Our firefighting robot's hull has a narrow tub between its tracks, and the tub needs a cross-member where the track frames bolt on. Datum: the tub's centreline, on top of its floor. The tub's walls and floor are 4 mm mild steel; the walls' inner faces stand 181 mm to either side. Outside each wall, in the plane of this part, two posts carry the track frame, 31 and 161 mm up. The ground lies 209 mm below the datum.

A sideways water jet loads one track with 2.0 kN at the ground. Assume that the two posts alone take it. The drive motors end 77 mm ahead of the part's middle plane, the battery hatch's frame begins 12 mm behind it, and cables cross 295 mm up. Air should pass through. The tub can get wet; its floor has one drain 50 mm ahead of the part's middle plane, and another in the hatch, inside the frame, which stands 6 mm high. We need 60 a year.

Moments about the upper post give 2.0 × 370 / 130 = 5.7 kN at the lower post, and 3.7 kN the other way at the upper one. That asks for two straight struts, one on each post line, rather than a closed wall.

I cut both from one plate of 6 mm mild steel, which welds to the tub without a change of metal. It is 362 mm wide, to fill the space between the walls, and 196 mm high, well under the cables. Two windows of 110 × 91 mm let air through. They leave a strip 50 mm high along the floor and one of 55 mm at the top, and each post line falls inside its strip. The lower strip sees 5,700 / (50 × 6) = 19 MPa, and up to 33, as the post sits 6 mm off its middle. A 34 mm web between the windows ties the strips together. They need no prop against buckling: even with hinged ends and free of the floor, the lower one would bow fore and aft only at π² × 210,000 × 900 / 362² = 14,200 N. The windows' corners have a 20 mm radius. The part is laser-cut flat and needs no bend.

A straight lower edge would close off the floor: water up to 6 mm deep would stay between the plate and the hatch's frame, and couldn't reach the drain ahead. So the edge has a notch 20 mm wide and 10 mm high in the middle, its upper corners rounded to 5 mm, where the web above makes up for the cut. Even without the web, the 40 mm left over the notch would see 5,700 / (40 × 6) = 24 MPa, and up to 27, as the post sits 1 mm off their middle.

CAD program (OpenSCAD, mm):

```openscad
// Bulkhead. x runs across the tub from its centreline, y up from the ground, which lies 209 below the brief's datum, and z aft from the front face.

$fn = 96;

WALL = 4;
BELLY = 205;
TUB = 185;
FLOOR = BELLY + WALL;
BULKHEAD_T = 6;
BULKHEAD_TOP = 405;

module block(x0, x1, y0, y1, radius = 0) {
    translate([x0 + radius, y0 + radius])
        if (radius > 0)
            offset(r = radius)
                square([x1 - x0 - 2 * radius, y1 - y0 - 2 * radius]);
        else
            square([x1 - x0, y1 - y0]);
}

module bulkhead() {
    linear_extrude(BULKHEAD_T)
        difference() {
            block(WALL - TUB, TUB - WALL, FLOOR, BULKHEAD_TOP);
            for (x = [-72, 72])
                block(x - 55, x + 55, FLOOR + 50, BULKHEAD_TOP - 55, 20);
            block(-10, 10, FLOOR - 10, FLOOR + 10, 5);  // water runs through this notch to the drain ahead
        }
}

bulkhead();
```
